A slim tower on a robot's deck carries the rear camera and shields a spray pipe. This piece closes its back and top. X is forward from mid-hull, Z up from the ground.

- Side sheets, 2 mm aluminium: outer faces 108 mm apart at z 458 and 74 mm apart at z 762.
- The front sheet ends at x −140, z 762.
- The deck's outer face slopes up forward at 5° from z 427 at x −452. Its opening starts at x −241, and the tower must stand outside it.
- The pipe, 22 mm across, rises at x −183. A rubber grommet for a 28 mm hole seals it, and the spray head's underside is at z 780.
- Camera: looks aft at z 700, 34 mm neck reaching 30 mm in, four M3 screws on a 46 mm circle at 45°. Nobody can hold nuts inside.
- Constant spray; 100 a year.

Water falls on the top, so I want no seam between top and back. One sheet of 2 mm 5052-H32 is laser cut and folded once, with a 2.5 mm inside radius. It sits between the side sheets and is welded to them along its edges. The top is at z 762, 18 mm under the spray head.

The back stands at x −254, 13 mm behind the deck's opening. From there the camera's neck ends at −224, and the pipe's wall is at −194, so 30 mm remain for the camera's cable.

The camera gets a 35 mm hole and four 4.2 mm holes for self-clinching M3 nuts, which are pressed in before the tower is closed. A 28 mm hole in the top takes the pipe's grommet. The lower edge is straight and meets the deck for welding.

The part in OpenSCAD (millimetres):

```openscad
// Tower back.

$fn = 96;

CLINCH_3 = 4.2;  // holes for self-clinching nuts
COVER_T = 2;
COVER_BEND = 2.5;
COVER_REAR = -452;
DECK_REAR_Z = 427;
DECK_RISE = 5;
CAMERA_PCD = 46;
TOWER_BACK = -254;
TOWER_TOP = 762;
TOWER_BROW = -140;
TOWER_KINK = [-68, 636];
TOWER_TOE = [-102, 458];
TOWER_FOOT_Y = 54;
TOWER_TOP_Y = 37;
REAR_CAMERA_Z = 700;
SPRAY_X = -183;

eps = 0.1;

function risen(x) = (x - COVER_REAR) * tan(DECK_RISE);

// Half the width between the tower's side sheets
side_lean = atan((TOWER_FOOT_Y - TOWER_TOP_Y) / (TOWER_TOP - TOWER_TOE[1]));
function half_width(z) =
    TOWER_TOP_Y + (TOWER_TOP - z) * tan(side_lean) - COVER_T / cos(side_lean);

// The back ends on the sloping deck
foot_z = DECK_REAR_Z + risen(TOWER_BACK + COVER_T);

// The top ends at a butt seam with the brow
brow_angle = atan2(TOWER_TOP - TOWER_KINK[1], TOWER_KINK[0] - TOWER_BROW);
seam = COVER_T * (1 - cos(brow_angle)) + 0.1 * sin(brow_angle);
front_x = TOWER_BROW - seam / sin(brow_angle);

// Axis of the fold between back and top
bend_r = COVER_BEND + COVER_T;
bend_x = TOWER_BACK + bend_r;
bend_z = TOWER_TOP - bend_r;

function arc(r, from, to, steps = 24) = [
    for (k = [0 : steps])
        let (a = from + (to - from) * k / steps)
        [bend_x + r * cos(a), bend_z + r * sin(a)]
];

module camera_cutout() {
    circle(r = 17.5);
    for (k = [0 : 3])
        rotate(45 + 90 * k)
            translate([CAMERA_PCD / 2, 0])
                circle(d = CLINCH_3);
}

module back_sheet() {
    foot_y = half_width(foot_z);
    head_y = half_width(bend_z);
    translate([TOWER_BACK, 0, 0])
        rotate([90, 0, 90])
            linear_extrude(COVER_T)
                difference() {
                    polygon([
                        [-foot_y, foot_z], [foot_y, foot_z],
                        [head_y, bend_z], [-head_y, bend_z]
                    ]);
                    translate([0, REAR_CAMERA_Z])
                        camera_cutout();
                }
}

// The top with its bend, which laps into the back sheet
module top_sheet() {
    difference() {
        rotate([90, 0, 0])
            linear_extrude(2 * half_width(TOWER_TOP), center = true)
                polygon(concat(
                    [[TOWER_BACK, bend_z - 1]],
                    arc(bend_r, 180, 90),
                    [[front_x, TOWER_TOP], [front_x, TOWER_TOP - COVER_T]],
                    arc(COVER_BEND, 90, 180),
                    [[TOWER_BACK + COVER_T, bend_z - 1]]
                ));
        translate([SPRAY_X, 0, TOWER_TOP - COVER_T - eps])
            cylinder(r = 14, h = COVER_T + 2 * eps);
    }
}

union() {
    back_sheet();
    top_sheet();
}
```
